One small gear is to serve three places in an underwater glider's dry hull, which makes 90 a year. It sits on 6 mm shafts that have a flat 2.5 mm from the axis. On a roll motor of 1.2 N m, and on the matching position sensor, it meets a 100-tooth wheel at 60 mm centres; that wheel's teeth lie 10 to 18 mm from the plate that the shaft comes through. On a pump motor of 0.17 N m at 5,600 rpm it meets a 56-tooth wheel at 38 mm centres, with teeth 8 to 16 mm from the plate. Both wheels are module 1 with a 20° pressure angle. It runs without an oil bath and must come off for service.

Both centre distances give the same answer: 20 teeth of module 1. One part can then serve all three shafts.

The roll motor sets the load: 1.2 N m / 10 mm = 120 N at the teeth. Over 7.5 mm of contact the root stress is 120 / (7.5 × 1 × 0.32) = 50 MPa, which is easy for 303 stainless. That steel also turns and hobs well and does not rust in a damp hull.

A hub 7 mm long carries an M3 set screw that bears on the shaft's flat. The teeth are 9 mm wide, so they cover most or all of either wheel although the two lie at different distances. The hub is 16 mm across, below the 17.5 mm tooth root, so the hob runs out freely. Each tooth is thinned by 0.1 mm for backlash.

The model, in FreeCAD:

```python
"""Pinion. z = 0 is the hub's end, which faces the plate that the shaft comes through: 1.5 off it on the roll motor and the sensor, 1 off it on the pump motor."""

import math

import FreeCAD as App
import Part
from FreeCAD import Vector

FORE = Vector(0, 0, 1)
STARBOARD = Vector(-1, 0, 0)
BACKLASH, HUB_LENGTH = 0.1, 7
PINION = dict(module=1, teeth=20, width=9, hub=16, bore=6)


def spur(gear, z=0):
    """Involute teeth of 20 degrees, the first on +x."""
    m, count = gear["module"], gear["teeth"]
    pitch_r, pressure = m * count / 2, math.radians(20)
    base, tip, root = pitch_r * math.cos(pressure), pitch_r + m, pitch_r - 1.25 * m

    def involute(a):
        return math.tan(a) - a

    def half(r):
        return (math.pi * m / 2 - BACKLASH) / 2 / pitch_r + involute(pressure) - involute(math.acos(min(base / r, 1)))

    def place(r, side, k):
        angle = 2 * math.pi * k / count + side * half(r)
        return Vector(r * math.cos(angle), r * math.sin(angle), z)

    radii = [max(base, root), pitch_r, tip]
    edges = []
    for k in range(count):
        if root < base:
            edges.append(Part.makeLine(place(root, -1, k), place(base, -1, k)))
        edges.append(Part.Arc(*[place(r, -1, k) for r in radii]).toShape())
        edges.append(Part.makeLine(place(tip, -1, k), place(tip, 1, k)))
        edges.append(Part.Arc(*[place(r, 1, k) for r in reversed(radii)]).toShape())
        if root < base:
            edges.append(Part.makeLine(place(base, 1, k), place(root, 1, k)))
        edges.append(Part.makeLine(place(root, 1, k), place(root, -1, (k + 1) % count)))
    return Part.Face(Part.Wire(edges))


def gear_screw(gear):
    """Tapped to the bore, or right across where the bore is no wider than the tap."""
    d = 3
    depth = (gear["hub"] - gear["bore"]) / 2 if gear["bore"] > d else gear["hub"]
    mouth = Vector(gear["hub"] / 2 + 1.5, 0, HUB_LENGTH / 2)
    return Part.makeCylinder(d / 2, 1.5 + depth + 1, mouth, STARBOARD)


gear = PINION

wheel = Part.makeCylinder(gear["hub"] / 2, HUB_LENGTH)
wheel = wheel.fuse(spur(gear, HUB_LENGTH).extrude(FORE * gear["width"])).removeSplitter()
bore = Part.makeCylinder(gear["bore"] / 2, HUB_LENGTH + gear["width"] + 2, Vector(0, 0, -1))
wheel = wheel.cut(bore).cut(gear_screw(gear))

result = wheel
Part.show(result)
```
